A transmitter's thumb stick hangs in a swinging cradle. This part closes the cradle's bearings from behind. One design must suit a friction-held axis and a self-centring one. 80,000 a year.

Datum: cradle axis x at its middle; y across; z toward the pilot. The case's joint face is z = 0.
- Case: bosses for 2.2 mm screws at (±20, ±21.5); 2.4 mm dowels, 2 mm long, at (0, ±19.5).
- Cradle: 29.4 mm long, 4 mm journals. Its stop faces, 12.4 mm either side and leaning 1°, must halt it at ±25°.
- Lever: x −17.15 to −21.85. Its 2.3 mm pivot pin, at y −11 and z −1.3, runs from x −15.6 to −23.4. Its 4.5 mm spring at y 6 stands on z −16.1.
- Brake: drum of 11 mm radius, x 17.2 to 20.4. A leaf at x 18.8, screwed at y ±16, must be bowed 0.6 mm; 24 N.
- Potentiometer: 11 × 11 × 2.2 mm, from x 20.9.
- Room: x ±27, y ±26, 26 mm deep.

So many seats in fixed relation call for one moulding. ABS holds its size well, and all pockets open toward the joint face, so they draw in one direction.

A 2 mm plate, 48.6 × 49.4 mm, carries everything. Half bores of 4.2 mm shut the journals in, and 2.54 mm holes on the dowels line the two halves up. The window's edges, 13.6 mm from the axis, slope at 24°. Together with the cradle's 1° lean they meet its stop faces flat at 25°.

On one side is a trough for lever and spring, with a spigot that centres the spring. On the other are the drum's slot and two posts that end at z −10.4. The leaf screwed to them is pushed out 0.6 mm by the 11 mm drum. A frame uses one or the other, so a single mould does both jobs.

The potentiometer's pocket tapers at its foot and wedges the case, so that it can't turn with the shaft.

The part in CadQuery (millimetres):

```python
"""Gimbal frame. It shuts the cradle's bearings, carries that axis's lever or leaf and its potentiometer, and stops the cradle."""

import math
import cadquery as cq

DRAFT = 1.0  # plastics
STICK_SWING = 25
CRADLE_HALF = 14.7
CAP_HALF = 12.4
JOURNAL_D = 4
POT_SIZE = (11, 2.2)
POT_TAPER = 1.6
OUTER_LANE, LANE = 16.8, 5.4  # where the levers lie
OUTER_POT = 20.9
BRAKE_R = 11
LEVER_PIVOT = -11
LEVER_SPRING = 6
LEVER_THICK = 2.6
SPRING_D = 4.5
SPRING_FITTED = 12.5
OUTER_SEAT_DROP = 1
LEAF_X = 18.8
LEAF_Y = 16
LEAF_PRESS = 0.6
FRAME_SCREWS = (20, 21.5)
FRAME_THICK = 2
FRAME_DOWEL_Y = 19.5
FRAME_DOWEL_D = 2.4
DOWEL_PLAY = 0.14
LEAD_IN = 0.5


def tan(degrees):
    return math.tan(math.radians(degrees))


def block(x0, x1, y0, y1, z0, z1, draft=DRAFT, radius=0):
    """A prism from z0 that narrows downward to z1."""
    outline = cq.Sketch().rect(x1 - x0, y1 - y0)
    if radius:
        outline = outline.vertices().fillet(radius).reset()
    plane = cq.Plane(((x0 + x1) / 2, (y0 + y1) / 2, z0), (1, 0, 0), (0, 0, -1))
    return cq.Workplane(plane).placeSketch(outline).extrude(z0 - z1, taper=draft)


def post(x, y, z0, z1, d, draft=DRAFT):
    """A round pin from z0 that narrows toward z1."""
    length = abs(z1 - z0)
    way = cq.Vector(0, 0, 1 if z1 > z0 else -1)
    return cq.Solid.makeCone(d / 2, d / 2 - length * tan(draft), length, cq.Vector(x, y, z0), way)


LEFT, RIGHT = -1, 1
SIDES = (LEFT, RIGHT)
FRAME_HOLES = [(a * FRAME_SCREWS[0], b * FRAME_SCREWS[1]) for a in SIDES for b in SIDES]
STOP_Y = CAP_HALF * math.cos(math.radians(DRAFT)) / math.cos(math.radians(STICK_SWING - DRAFT))  # where the cradle's stop face meets the frame, at z = 0
TROUGH_FLOOR = -LEVER_THICK - SPRING_FITTED - OUTER_SEAT_DROP


def trough(lane):
    """Walls of a lever's trough, and what is taken out of them."""
    x0, x1, y0, y1, floor = -lane - LANE, -lane, LEVER_PIVOT - 1.9, LEVER_SPRING + 3.4, TROUGH_FLOOR
    room = block(x0, x1, y0, y1, 0, floor, 0.6).cut(post(-lane - LANE / 2, LEVER_SPRING, floor, floor + 2, SPRING_D - 1.5, 5))

    def pivot(half, depth, draft):
        return block(x0 - 1.8, x1 + 1.8, LEVER_PIVOT - half, LEVER_PIVOT + half, 0, -depth, draft)

    walls = block(x0 - 1.6, x1 + 1.6, y0 - 1.5, y1 + 1.5, 0, floor - 1.4)
    return walls, [room, pivot(1.25, LEVER_THICK - 0.05, 0), pivot(1.25 + LEAD_IN, 0.8, 35)]


def pot_holder(pot):
    """A pocket that keeps a potentiometer from turning, open underneath for its lead."""
    half = POT_SIZE[0] / 2
    back = pot + POT_SIZE[1]
    pocket = block(pot - 0.1, back + 0.2, -half - 1, half + 1, 0, -half - 0.05, 0.6).intersect(
        block(pot - 10, pot + 10, -half - 0.13, half + 0.13, 0, -half - 1, POT_TAPER)
    )
    lead = block(pot + 0.1, back, -3, 3, -half, -half - 2, 0)
    mouth = block(pot - 0.1 - LEAD_IN, back + 0.2 + LEAD_IN, -half - 0.13 - LEAD_IN, half + 0.13 + LEAD_IN, 0, -0.8, 35)
    walls = block(pot - 1.3, back + 1.7, -half - 1.6, half + 1.6, 0, -half - 1.5)
    return walls, [pocket, lead, mouth]


trough_walls, trough_pockets = trough(OUTER_LANE)
pot_walls, pot_pockets = pot_holder(OUTER_POT)
drum = block(OUTER_LANE + 0.1, OUTER_POT + 0.3, -BRAKE_R - 0.45, BRAKE_R + 0.45, 0, -10, 0.6)
journals = cq.Workplane("YZ").circle((JOURNAL_D + 0.2) / 2).extrude(OUTER_LANE + 1, both=True)

inner, lean = CRADLE_HALF + 0.4, tan(STICK_SWING - DRAFT)
window = (
    cq.Workplane("XY")
    .rect(2 * inner, 2 * STOP_Y)
    .workplane(offset=-6)
    .rect(2 * inner + 6 * 0.02, 2 * (STOP_Y + 6 * lean))
    .loft(ruled=True)
)

gimbal = (
    block(-OUTER_LANE - LANE - 1.6, OUTER_POT + POT_SIZE[1] + 1.7, -FRAME_SCREWS[1] - 3.2, FRAME_SCREWS[1] + 3.2, 0, -FRAME_THICK, DRAFT, 3)
    .union(trough_walls)
    .union(pot_walls)
    .union(block(inner - 0.1, OUTER_LANE, -LEAF_Y + 1, LEAF_Y - 1, 0, -4))
)
for end in SIDES:
    gimbal = gimbal.union(post(LEAF_X, end * LEAF_Y, 0, LEAF_PRESS - BRAKE_R, 5.4, 0.6))

# For the lever, the potentiometer, the drum and the cradle's journals, and the hollows of the leaf's posts.
hollows = [post(LEAF_X, end * LEAF_Y, 0, -5.2, 2.4) for end in SIDES]
for pocket in (window, *trough_pockets, *pot_pockets, drum, journals, *hollows):
    gimbal = gimbal.cut(pocket)

result = (
    gimbal.copyWorkplane(cq.Workplane("XY"))
    .pushPoints(FRAME_HOLES)
    .hole(2.5)
    .pushPoints([(0, end * FRAME_DOWEL_Y) for end in SIDES])
    .hole(FRAME_DOWEL_D + DOWEL_PLAY)
    .pushPoints([(LEAF_X, end * LEAF_Y) for end in SIDES])
    .hole(1.35)
)
```
